This label finishes the front of a small wall-cupboard energy meter. It frames the display, the reset key and a flashing lamp, and hides the joints round the display pane and the lamp's lens. Insulation is taken care of behind it.

It lies in a flat recess, 30.6 x 38.6 mm at its floor, 0.8 mm deep, with corners of 0.4 mm radius. From the recess's centre, x to the right and y up:

- **Display pane:** 25.4 x 16 mm at (-0.7, 4.4), flush with the floor. At least 24 x 14.5 mm must stay visible.
- **Key:** 6.6 mm across at (0, -10.8), in a 7 mm hole. It stands 0.7 mm above the floor and is pushed in by 0.45 mm.
- **Lamp lens:** 4 mm across at (9.8, -10.8), flush, in a 4.4 mm hole. The lamp behind it is 3 mm across.

Fingers press and rub here. The meter works indoors at -25 to 55 °C. Quantity: 200,000 a year.

A flat piece with three openings can be cut in one stroke, so the label is die cut from self-adhesive PET film. At 30.4 x 38.4 mm it has 0.1 mm of play all round in its recess, and its 0.5 mm corners clear those of the floor.

The key limits the thickness. Fully pressed, it still stands 0.7 - 0.45 = 0.25 mm above the floor. The film is 0.18 mm thick, so the key stays 0.07 mm proud and the finger can finish the stroke.

Two openings are smaller than what lies behind them. The display opening, 24.2 x 14.8 mm, laps 0.6 mm over the pane on every side, and the 3 mm lamp opening laps 0.5 mm over the lens. Both joints are covered, and the film sticks to the pane as well as to the case.

The key's opening is 7 mm, like the hole beneath, and leaves 0.2 mm round the key so that it doesn't rub. The narrowest strip of film, left of the display, is 2.4 mm wide.

The part in FreeCAD (millimetres):

```python
"""Face label."""

import FreeCAD as App
import Part
from FreeCAD import Vector

CORNER = 1.2
PLAY = 0.2
LABEL_W = 30.4
LABEL_H = 38.4
LABEL_R = 0.5
FILM = 0.18
VIEW_AT, VIEW_W, VIEW_H = (-0.7, 4.4), 24.2, 14.8
KEY_AT = (0, -10.8)
KEY_D = 6.6
LED_AT, LED_D = (9.8, KEY_AT[1]), 3


def plate(w, l, t, r, place=(0, 0)):
    x, y = place
    box = Part.makeBox(w, l, t, Vector(x - w / 2, y - l / 2, 0))
    upright = [e for e in box.Edges if e.BoundBox.ZLength > t / 2]
    return box.makeFillet(r, upright)


label = plate(LABEL_W, LABEL_H, FILM, LABEL_R)
label = label.cut(plate(VIEW_W, VIEW_H, FILM, CORNER, VIEW_AT))
for d, (x, y) in ((KEY_D + 2 * PLAY, KEY_AT), (LED_D, LED_AT)):
    label = label.cut(Part.makeCylinder(d / 2, FILM, Vector(x, y, 0)))

result = label
Part.show(result)
```
